A robot's lower front cover carries its near-range sensors. Below it slides a bumper whose top is at z 105; on top, a 2 mm plate with its upper face at z 183 fits inside the cover and holds it.

Coordinates: x forward from the wheels' centre, y sideways, z up from the floor.
- Start flush with the base's sides, at (278.5, ±226).
- Stay behind x 397 on the centre line, so that the bumper is touched first.
- Three snap-in sonars for 19 mm holes in 1.5 mm sheet, at z 140: one looks ahead, the others about 42 degrees outward from near (352, ±173).
- Two stick-on range sensors on the cheeks, near (313, ±203), z 147, each with a 7 mm lead stub.
- Styling wants two dark lines round the front: 6 mm wide at z 166 and 2 mm wide at z 123.
- White, indoors, 20 a year.

The sonars' catches fix the sheet at 1.5 mm, and their directions shape the plan. A wide front of 421.5 mm radius faces ahead and reaches x 396. A corner of 111.5 mm radius on each side turns the outer sonars outward. Flat cheeks run back to the base and give the range sensors a flat seat. It is one strip of 5052, laser cut and rolled in three places.

It stands from z 107, 2 mm above the bumper, to z 183. The sonar holes are 19.4 mm, and the lead holes 8 mm.

The dark lines are slits, cut in the same laser run as the outline, so they need no masking or second colour. A slit right round the front would leave the strip below it hanging from its ends. Each one is therefore broken by two 6 mm bridges, on the short flats between the rolls, where rolling does not strain them.

The top plate is welded in, then all is powder coated.

The model, in CadQuery:

```python
"""Lower nose. Its lower edge lies on z = 0 here, which is z 107 above the floor."""

import math
import cadquery as cq

SKIN = 1.5  # covers
PANEL_PLAY = 0.4  # round a fitting's barrel
BASE_FRONT = 277
BASE_Y = 226
SKIRT_Z = 107
NOSE_X = BASE_FRONT + SKIN
GAP_Z0 = 183
LOWER_CORNER, LOWER_APEX = (363, 170, 110), (416, 0, 420)  # x, y and radius
SLIT_ALONG, SLIT_BRIDGE, SLITS = 58, 6, {166: 6, 123: 2}  # z and width of the dark seams round the lower nose
SONAR_D, SONAR_Z = 19, 140
RANGER_ALONG, RANGER_Z = 42, 147
UP = (0, 0, 1)
SIDES = (-1, 1)  # right, left


def mirrored(points):
    """A half outline from +y inward, closed round the x axis."""
    return [*points, *((x, -y) for x, y in reversed(points) if y)]


def holes(body, places, d, depth=6):
    for place in places:
        body = body.cut(cq.Workplane(place).circle(d / 2).extrude(-depth))
    return body


def run(path, t, inset):
    """The points of a bent strip at inset to the left of its path: its start, three on each roll, its end."""
    corners = [cq.Vector(*corner[:2]) for corner in path]
    ways = [(b - a).normalized() for a, b in zip(corners, corners[1:])]
    left = lambda way: cq.Vector(-way.y, way.x)
    points = [corners[0] + left(ways[0]) * inset]
    for corner, point, u, v in zip(path[1:], corners[1:], ways, ways[1:]):
        turn = math.atan2(u.cross(v).z, u.dot(v))
        radius = corner[2] + t
        centre = point - u * (radius * math.tan(turn / 2)) + left(u) * radius
        points += [centre - left(way) * (radius - inset) for way in (u, (u + v).normalized(), v)]
    points.append(corners[-1] + left(ways[-1]) * inset)
    return [(point.x, point.y) for point in points]


def trace(sketch, points):
    """Draw the flats and rolls of a run from its start."""
    for start, middle, end in zip(points[1:-1:3], points[2:-1:3], points[3:-1:3]):
        sketch = sketch.lineTo(*start).threePointArc(middle, end)
    return sketch.lineTo(*points[-1])


def prow(end, corner, apex):
    """Two flat cheeks, two rolled corners and a wide rolled front."""
    return [(end[0], -end[1]), (corner[0], -corner[1], corner[2]), apex, corner, end]


LOWER_NOSE = prow((NOSE_X, BASE_Y), LOWER_CORNER, LOWER_APEX)


def on_cheek(path, side, along, z):
    """A place on the first flat of a nose, so far from its rear end."""
    start = cq.Vector(*path[0])
    way = (cq.Vector(*path[1][:2]) - start).normalized()
    at = start + way * along
    return cq.Plane((at.x, -side * at.y, z), UP, (way.y, side * way.x, 0))


def on_roll(path, t, bend, share, z, side=-1):
    """A place on a nose's rolled bend, at that share of its arc."""
    roll = run(path, t, 0)[3 * bend + 1 : 3 * bend + 4]
    arc = cq.Edge.makeThreePointArc(*(cq.Vector(*point) for point in roll))
    at, way = arc.positionAt(share), arc.tangentAt(share)
    return cq.Plane((at.x, -side * at.y, z), UP, (way.y, side * way.x, 0))


FRONT_SONARS = [
    on_roll(LOWER_NOSE, SKIN, bend, share, SONAR_Z - SKIRT_Z, side)
    for bend, share, side in ((0, 0.38, -1), (1, 0.5, -1), (0, 0.38, 1))
]
RANGERS = [on_cheek(LOWER_NOSE, side, RANGER_ALONG, RANGER_Z - SKIRT_Z) for side in SIDES]


def band(path, t, height):
    outer, inner = run(path, t, 0), run(path, t, t)[::-1]
    sketch = trace(cq.Workplane("XY").moveTo(*outer[0]), outer)
    return trace(sketch.lineTo(*inner[0]), inner).close().extrude(height)


nose = band(LOWER_NOSE, SKIN, GAP_Z0 - SKIRT_Z)
nose = holes(nose, FRONT_SONARS, SONAR_D + PANEL_PLAY)
nose = holes(nose, RANGERS, 8)

seam_end = on_cheek(LOWER_NOSE, 1, SLIT_ALONG, 0)
inside, outside = (seam_end.toWorldCoords((0, 0, out)).toTuple()[:2] for out in (-5, 5))
seam = mirrored([inside, outside, (LOWER_APEX[0], outside[1])])

bridges = []
corners = run(LOWER_NOSE, SKIN, 0)
for a, b in zip(corners[3:-2:3], corners[4::3]):  # a bridge between each two rolls
    a, b = cq.Vector(*a), cq.Vector(*b)
    flat = cq.Plane((a + b) * 0.5, b - a, UP)
    bridges.append(cq.Workplane(flat).rect(SLIT_BRIDGE, 10).extrude(GAP_Z0 - SKIRT_Z))

for z, wide in SLITS.items():
    slit = cq.Workplane("XY", origin=(0, 0, z - SKIRT_Z)).polyline(seam).close().extrude(wide / 2, both=True)
    for bridge in bridges:
        slit = slit.cut(bridge)
    nose = nose.cut(slit)

result = nose
```
